This part is the chassis of a toy rabbit: it holds the cells and carries the legs. The datum is midway between the two cells and halfway along them; x is sideways, y aft, z up.

- Two LR6 cells, up to 14.5 × 50.5 mm, along y at x = ±7.4, loaded from below.
- Hind legs: 5.25 mm bores at y 21, z 8, from x = ±25.3 to ±28.8. A child pushes them on and can pull them off.
- Front legs: 4.2 mm bores at y −32, z 8, from x = ±16.7 to ±21.1. A body shell closes over each side: its post, from x = ±21.3, keeps the leg on and takes the peg's end in a 4.2 mm hole.
- The gear case stands on z = 9.1 and traps three 0.3 mm strip contacts. Its 2.2 mm screws cross at z 12.3, y −40 and y 9.
- A battery cover closes at z = −2, with an M2.5 screw at y −34.1 and a catch at the rear.

Leaning on the toy puts 25 N on a leg. IEC 62115 applies. Yearly need: 150,000.

ABS is tough enough for pegs and springy enough for snap prongs, and moulding makes pegs, bay and lugs in one shot. The tool parts at z = 8, through the axes of all four leg pegs, so they need no side slides. The lugs' cross holes and the gap above the hook's tooth do need side cores.

Each hip peg is 7 mm thick at its root and 5 mm in the bore. A 1.6 mm slit from x = 17.6 makes two barbed prongs that close to pass the leg and let it go again. At the start of the slit the section modulus is about 20.6 mm³: 25 × 9.7/20.6 = 12 MPa. The shoulder pegs are plain, 4 mm.

The bay is 55.6 mm long, which leaves room for sprung leaves at both ends. A wedge rib behind each rear leaf stops a cell from overbending it. Plus and minus signs are moulded in the roof. Alone they would miss IEC 62115, which also asks for the cells' shape and voltage in the bay: so between each pair of signs stands the outline of a cell at half scale, 24.8 × 7.2 mm, with "1.5 V" in it that reads from below, 0.3 mm high like them.

Two thin lugs take the case's screws. A nut pocket under the case and a hook at the rear hold the cover.

The part in FreeCAD (millimetres):

```python
"""Base."""

from math import acos, atan2, cos, degrees, hypot, radians, sin, sqrt, tan
import FreeCAD as App
import Part
from FreeCAD import Vector

LEFT, RIGHT = 1, -1
FLAT = App.Rotation()
SIDE = App.Rotation(Vector(1, 1, 1), 120)  # side views are (y, z), and rise along +x
FRONT = App.Rotation(Vector(1, 0, 0), 90)  # front views are (x, z), and rise along -y


def polar(centre, radius, angle):
    return centre[0] + radius * cos(radians(angle)), centre[1] + radius * sin(radians(angle))


def bearing(start, end):
    return degrees(atan2(end[1] - start[1], end[0] - start[0]))


def span(start, end):
    return hypot(end[0] - start[0], end[1] - start[1])


DRAFT, BOSS_DRAFT, SHUT_DRAFT = 1, 0.6, 3
SCREW_HOLE = 2.4
SCREW_WELL = 4.6
CELL_LONG = 50.3
CELL_X = 7.4
BAY_END, BAY_HALF, BAY_TOP, BASE_WALL = 27.8, 14.9, 7.6, 1.4
BASE_HALF, BASE_END = 16.4, 29.4
DECK, PARTING, COVER_SEAM = 9.1, 8, -2
PROW, PROW_HALF = -43.5, 6
HIP_BACK, SHOULDER_BACK = 21, -32
HIP_ROOT = 7
HIP_PEG = 5
SHOULDER_PEG = 4
HIP_BARB, HIP_SLIT, HIP_SLIT_FROM = 0.45, 1.6, 17.6
BASE_LUGS, LUG_UP, LUG_HALF = (-40, 9), 12.3, 1.2
COVER_SCREW = -34.1
NUT_AT = 6.3
NUT_FLATS = 5
COVER_R, COVER_SLIDE = 9, 2.8  # the cover slides aft off its hook, which takes it clear of the front legs
HOOK_HALF = 3.8
HOOK_FROM = 26.3
HOOK_TOOTH = (-5.2, -3.6)
TONGUE_HALF = 3.8
CHEEK = [(-1, 0, 1), (26, 0, 1), (25, 16.5, 3), (13, 14, 2), (-0.5, 13.6, 3)]
LEDGES, LEDGE_HIGH, LEDGE_OUT = [(-19, -12, 3.1), (-11, -1, -0.5)], 1.1, 1.2  # from, to, top
POLE_AT, POLE_LONG, POLE_STROKE, POLE_HIGH = 16, 4.6, 1, 0.3  # the plus and minus signs that IEC 62115 asks in the bay
SHAPE_HALF, SHAPE_END, SHAPE_STROKE = 3.6, 12, 0.6  # the outline of a cell at half scale, which it asks too
VOLTS = [[(-4.9, -2), (-4.2, -2), (-4.2, 2), (-4.8, 2), (-5.7, 1.3), (-5.7, 0.5), (-4.9, 1.1)],
         [(-3.4, -2), (-2.6, -2), (-2.6, -1.2), (-3.4, -1.2)],
         [(-1.8, -2), (0.8, -2), (0.8, 0.5), (-1.1, 0.5), (-1.1, 1.3), (0.8, 1.3), (0.8, 2), (-1.8, 2), (-1.8, -0.2), (0.1, -0.2), (0.1, -1.3), (-1.8, -1.3)],
         [(2.4, 2), (3.7, -2), (4.5, -2), (5.8, 2), (5, 2), (4.1, -0.8), (3.2, 2)]]  # "1.5 V": the corners of each character, (along, up)
STRIP = 0.3
LEAF_WIDE = 6
FLANGE_FROM, FLANGE_TO, FLANGE_HALF = 21.2, 23.8, 4.2
STOP_GAP, STOP_THICK = 0.6, 0.9  # a rib stands so far behind the knee of each rear leaf, so that a cell that is pushed in cannot overbend it
TIP_WIDE = 3
TIP_FROM = 20.6
TAB_X = (19, 21.1)
PEG_PROUD = 1.1
TAB_HUB = 16.7
THIGH_FLAT = 25.3
HIP_TUBE = 28.8


def rounded(corners):
    """The fillet circles of a polygon of (a, b, radius) that runs anticlockwise; a hollow corner's radius comes out negative."""
    circles = []
    for before, (a, b, r), after in zip(corners[-1:] + corners[:-1], corners, corners[1:] + corners[:1]):
        come = bearing(before, (a, b))
        turn = (bearing((a, b), after) - come + 180) % 360 - 180
        r = r if turn > 0 else -r
        circles.append((*polar((a, b), r / cos(radians(turn / 2)), come + turn / 2 + 90), r))
    return circles


def oblong(a0, a1, b0, b1, r):
    return [(a0 + r, b0 + r, r), (a1 - r, b0 + r, r), (a1 - r, b1 - r, r), (a0 + r, b1 - r, r)]


def disc(at, d):
    return [(*at, d / 2)]


def strip(start, end, wide):
    return [(*start, wide / 2), (*end, wide / 2)]


def level(on, height):
    """The placement of a view's plane at a height."""
    return App.Placement(on.multVec(Vector(0, 0, height)), on)


def belt(circles, inset, place):
    """The wire of a belt that runs anticlockwise round circles (a, b, radius), and behind those of negative radius."""
    def point(at):
        return place.multVec(Vector(at[0], at[1], 0))

    circles = [(a, b, r - inset) for a, b, r in circles]
    if len(circles) == 1:
        normal = place.Rotation.multVec(Vector(0, 0, 1))
        return Part.Wire(Part.Circle(point(circles[0]), normal, circles[0][2]).toShape())
    pairs = list(zip(circles, circles[1:] + circles[:1]))
    normals = [bearing(p, q) - degrees(acos((p[2] - q[2]) / span(p, q))) for p, q in pairs]
    edges = []
    for (p, q), come, go in zip(pairs, normals[-1:] + normals[:-1], normals):
        sweep = (go - come) % 360 if p[2] > 0 else -((come - go) % 360)
        edges.append(Part.Arc(*(point(polar(p, p[2], come + sweep * k / 2)) for k in range(3))).toShape())
        edges.append(Part.LineSegment(point(polar(p, p[2], go)), point(polar(q, q[2], go))).toShape())
    return Part.Wire(edges)


def polygon(points, place):
    corners = [place.multVec(Vector(a, b, 0)) for a, b in points]
    return Part.makePolygon(corners + corners[:1])


def pad(circles, start, end, draft=DRAFT, inset=0, on=SIDE):
    """A belt outline from one height to another, narrowing by its draft on the way."""
    base = belt(circles, inset, level(on, start))
    if not draft:
        return Part.Face(base).extrude(on.multVec(Vector(0, 0, end - start)))
    return Part.makeLoft([base, belt(circles, inset + abs(end - start) * tan(radians(draft)), level(on, end))], True, True)


def prism(points, start, end, on=SIDE):
    return Part.Face(polygon(points, level(on, start))).extrude(on.multVec(Vector(0, 0, end - start)))


def block(x, y, z):
    return Part.makeBox(abs(x[1] - x[0]), abs(y[1] - y[0]), abs(z[1] - z[0]), Vector(min(x), min(y), min(z)))


def turned(profile, place):
    """A profile of (radius, height), revolved about the z of a place."""
    face = Part.Face(polygon(profile, place * App.Placement(Vector(0, 0, 0), FRONT)))
    return face.revolve(place.Base, place.Rotation.multVec(Vector(0, 0, 1)), 360)


def peg(place, d, start, end):
    """A round peg with a lead-in at its end."""
    lead = 0.4
    return turned([(0, start), (d / 2, start), (d / 2, end - lead), (d / 2 - lead, end), (0, end)], place)


def both_sides(right_half):
    """A plan that is symmetric about x = 0, from the corners on +x in the order front to rear."""
    return right_half + [(-x, y, r) for x, y, r in reversed(right_half)]


BASE_PLAN = rounded(both_sides([(PROW_HALF, PROW, 4), (BASE_HALF, -30, 6), (BASE_HALF, BASE_END, 3.6)]))
PROW_ROOM = rounded(both_sides([(PROW_HALF - 0.9, PROW + 1.7, 2.5), (BASE_HALF - 2.1, -BAY_END - 1.9, 0.6)]))
BAY = oblong(-BAY_HALF, BAY_HALF, -BAY_END, BAY_END, 2)
CONTACT_PLACES = [(x, way) for x in (CELL_X, -CELL_X) for way in (1, -1)]


def hexagon(centre, flats):
    return [polar(centre, flats / sqrt(3), 60 * k) for k in range(6)]


def cover_section():
    return [(-CELL_X, 0, COVER_R), (CELL_X, 0, COVER_R)]


def contact_windows():
    windows = []
    for x, way in CONTACT_PLACES:
        ends = sorted((way * (BAY_END - 3.4), way * (BAY_END - 0.05)))
        windows.append(pad(oblong(x - LEAF_WIDE / 2 - 0.15, x + LEAF_WIDE / 2 + 0.15, *ends, 0.2), BAY_TOP, DECK, 0, on=FLAT))
    return windows


def leaf_stops(foot, head):
    """A wedge on the rear wall behind each leaf, whose face runs from one y at the cover's seam to another at its top."""
    def plan(x, y, z):
        half, root = STOP_THICK / 2 + (z - COVER_SEAM) * tan(radians(SHUT_DRAFT)), BAY_END + BASE_WALL / 2
        return polygon([(x - half, y), (x + half, y), (x + half, root), (x - half, root)], level(FLAT, z))

    return [Part.makeLoft([plan(x, foot, COVER_SEAM), plan(x, head, BAY_TOP)], True, True) for x in (CELL_X, -CELL_X)]


def hook_throat():
    return pad(oblong(-HOOK_HALF - 0.5, HOOK_HALF + 0.5, HOOK_TOOTH[1], COVER_SEAM, 0.1), -BAY_END + 0.1, -BASE_END - 1, 0, on=FRONT)


def ledge_run(start, end, top):
    """The room above a ledge on each flank, down which the steel that forms its top reaches."""
    foot = BASE_HALF - (PARTING - top) * tan(radians(DRAFT)) - 0.03

    def plan(side, z):
        wall, past = foot - (z - top) * tan(radians(BOSS_DRAFT)), 0.55 + (z - top) * tan(radians(SHUT_DRAFT))
        return belt(oblong(*sorted((side * wall, side * (BASE_HALF + LEDGE_OUT + past))), start - past, end + past, 0.05), 0, level(FLAT, z))

    return [Part.makeLoft([plan(side, top), plan(side, DECK)], True, True) for side in (LEFT, RIGHT)]


# The bay's front wall below the cover's seam
bulkhead = pad(cover_section(), BAY_END - 2, BASE_END + 1, 0, on=FRONT)
bulkhead = bulkhead.common(pad(oblong(-20, 20, -BASE_END - 0.2, -BAY_END - 0.15, 0.5), COVER_SEAM + 1, -COVER_R, on=FLAT))
bulkhead = bulkhead.cut(pad(oblong(-TONGUE_HALF - 0.2, TONGUE_HALF + 0.2, -32, -24, 0.5), COVER_SEAM, -COVER_R - 1, -DRAFT, on=FLAT))

walls = []
for side in (LEFT, RIGHT):
    wall = sorted((side * (BASE_HALF - 0.05), side * (BASE_HALF - 1.75)))
    walls.append(pad(oblong(*wall, CHEEK[0][0] + 0.3, CHEEK[1][0] - 0.5, 0.6), DECK, 17, on=FLAT))
cheeks = walls[0].fuse(walls[1]).common(pad(rounded(CHEEK), -20, 20, 0))
# A notch in the right cheek lets the driver reach the case's screw in the rear lug
cheeks = cheeks.cut(pad([(BASE_LUGS[1], LUG_UP, SCREW_WELL / 2 + 0.4), (BASE_LUGS[1], LUG_UP + 6, SCREW_WELL / 2 + 0.7)], -20, 0, 0))

# The walls end at the cover's seam, except at the bulkhead
above_seam = block((-20, 20), (PROW - 1, BASE_END + 1), (COVER_SEAM, DECK))
base = pad(BASE_PLAN, PARTING, -COVER_R, on=FLAT).common(above_seam.fuse(bulkhead).removeSplitter())
base = base.fuse(pad(BASE_PLAN, PARTING, DECK, on=FLAT)).removeSplitter()
base = base.cut(prism([(-30, COVER_SEAM), (COVER_SCREW - 3.4, COVER_SEAM), (PROW, 4), (PROW, -5), (-30, -5)], -20, 20))
for start, end, top in LEDGES:
    base = base.fuse(pad(oblong(-BASE_HALF - LEDGE_OUT, BASE_HALF + LEDGE_OUT, start, end, 0.5), top, top - LEDGE_HIGH, on=FLAT)).removeSplitter()
    for run in ledge_run(start, end, top):
        base = base.cut(run)
base = base.fuse(cheeks).removeSplitter()
base = base.cut(pad(BAY, BAY_TOP, -COVER_R - 1, -BOSS_DRAFT, 0.1, FLAT))
base = base.cut(pad(PROW_ROOM, BAY_TOP, COVER_SEAM, -BOSS_DRAFT, on=FLAT))

# Signs over the cells: plus is at the left front and the right rear
relief = (BAY_TOP, BAY_TOP - POLE_HIGH)
signs = []
for x, way in CONTACT_PLACES:
    for angle in (0, 90) if x * way < 0 else (0,):
        ends = [polar((x, way * POLE_AT), k * (POLE_LONG - POLE_STROKE) / 2, angle) for k in (-1, 1)]
        signs.append(pad(strip(*ends, POLE_STROKE), *relief, 0, on=FLAT))
# Between them the outline of a cell, its stud toward the plus, and its voltage. Seen from below, +y is to the right when +x is up
for x, plus in ((CELL_X, -1), (-CELL_X, 1)):
    outline = oblong(x - SHAPE_HALF, x + SHAPE_HALF, -SHAPE_END, SHAPE_END, 1)
    signs.append(pad(outline, *relief, 0, on=FLAT).cut(pad(outline, *relief, 0, SHAPE_STROKE, FLAT)))
    signs.append(block((x - 1.3, x + 1.3), (plus * (SHAPE_END - 0.3), plus * (SHAPE_END + 0.8)), relief))
    for character in VOLTS:
        signs.append(prism([(x + up, along) for along, up in character], *relief, on=FLAT))
base = base.fuse(signs).removeSplitter()

# Boss of the cover's screw, with the nut trapped under the gear case. Undone, the screw slides aft under the nut, whichever way up the toy lies
boss = turned([(0, COVER_SEAM), (2.6, COVER_SEAM), (2.7, NUT_AT - 1.4), (4.2, NUT_AT - 1.3), (4.25, BAY_TOP), (0, BAY_TOP)],
              App.Placement(Vector(0, COVER_SCREW, 0), App.Rotation(Vector(0, 0, 1), 90)))
base = base.fuse(boss).removeSplitter()
base = base.cut(prism(hexagon((0, COVER_SCREW), NUT_FLATS + 0.2), NUT_AT, DECK, on=FLAT))
base = base.cut(pad(strip((0, COVER_SCREW), (0, COVER_SCREW + COVER_SLIDE + 0.4), 2.7), NUT_AT + 0.2, COVER_SEAM, -DRAFT, on=FLAT))

# Windows, seats and stops of the contacts
for window in contact_windows():
    base = base.cut(window)
seat = (DECK - STRIP, DECK)
for x, way in CONTACT_PLACES:
    base = base.cut(block((x - LEAF_WIDE / 2 - 0.15, x + LEAF_WIDE / 2 + 0.15), (way * FLANGE_FROM, way * (BAY_END - 3)), seat))
for x, half, way in ((CELL_X, FLANGE_HALF, -1), (-CELL_X, FLANGE_HALF, -1), (0, CELL_X + FLANGE_HALF, 1)):
    base = base.cut(block((x - half - 0.1, x + half + 0.1), (way * (FLANGE_FROM - 0.1), way * (FLANGE_TO + 0.1)), seat))
for x in (CELL_X, -CELL_X):
    base = base.cut(block((x - TIP_WIDE / 2 - 0.2, x + TIP_WIDE / 2 + 0.2), (-FLANGE_FROM, 2 - TIP_FROM), seat))
for stop in leaf_stops(CELL_LONG / 2 + STRIP + STOP_GAP, BAY_END - 0.2):
    base = base.fuse(stop).removeSplitter()

# Hook for the cover's rear wall
hook = pad(oblong(-HOOK_HALF - 0.15, HOOK_HALF + 0.15, HOOK_FROM - 0.1, BASE_END - 0.15, 0.3), BAY_TOP, HOOK_TOOTH[0], BOSS_DRAFT + 0.3, on=FLAT)
base = base.fuse(hook).removeSplitter()
base = base.cut(hook_throat())

for y in BASE_LUGS:
    lug = pad(oblong(-LUG_HALF, LUG_HALF, y - 2.45, y + 2.45, 0.3), DECK, LUG_UP + 3, BOSS_DRAFT, on=FLAT)
    lug = lug.common(pad(strip((y, 0), (y, LUG_UP), 4.82), -3, 3, 0))
    lug = lug.cut(pad(disc((y, LUG_UP), SCREW_HOLE), -3, 3, 0))
    base = base.fuse(lug).removeSplitter()


def out(side, y):
    """A place on the parting line whose z points out of a flank."""
    return App.Placement(Vector(0, y, PARTING), App.Rotation(Vector(0, 0, 1), Vector(side, 0, 0)))


for side in (LEFT, RIGHT):
    root, r, catch, seat = HIP_ROOT / 2, HIP_PEG / 2, HIP_TUBE + 0.05, THIGH_FLAT - 0.25
    hip = turned([(0, BASE_HALF - 1), (root, BASE_HALF - 1), (root, seat - 0.1), (r + 0.3, seat), (r, seat + 0.4), (r, catch + 0.3), (0, catch + 0.3)],
                 out(side, HIP_BACK))
    for way in (1, -1):  # each barb is the peg's own section moved aside, so that the closed prongs pass the bore; its ramp lets a pulled leg go
        barb = [(0, catch), (r - HIP_BARB - 0.05, catch), (r - 0.05, catch + 0.4), (r - 0.05, catch + 0.7), (r - 0.8, catch + 2), (0, catch + 2)]
        hip = hip.fuse(turned(barb, out(side, HIP_BACK + way * (HIP_BARB + 0.05))))
    for way in (1, -1):
        slit = strip((side * (HIP_SLIT_FROM + HIP_SLIT / 2), HIP_BACK), (side * (catch + 3), HIP_BACK), HIP_SLIT)
        hip = hip.cut(pad(slit, PARTING, PARTING + 4 * way, -DRAFT, on=FLAT))
    base = base.fuse(hip).removeSplitter()
    shoulder = TAB_HUB - 0.2
    base = base.fuse(pad(strip((SHOULDER_BACK - 0.9, PARTING), (SHOULDER_BACK + 0.9, PARTING), SHOULDER_PEG + 0.1), side * 12.6, side * shoulder, 0)).removeSplitter()
    base = base.fuse(peg(out(side, SHOULDER_BACK), SHOULDER_PEG, shoulder - 1, TAB_X[1] + PEG_PROUD + 0.3)).removeSplitter()

result = base
Part.show(result)
```
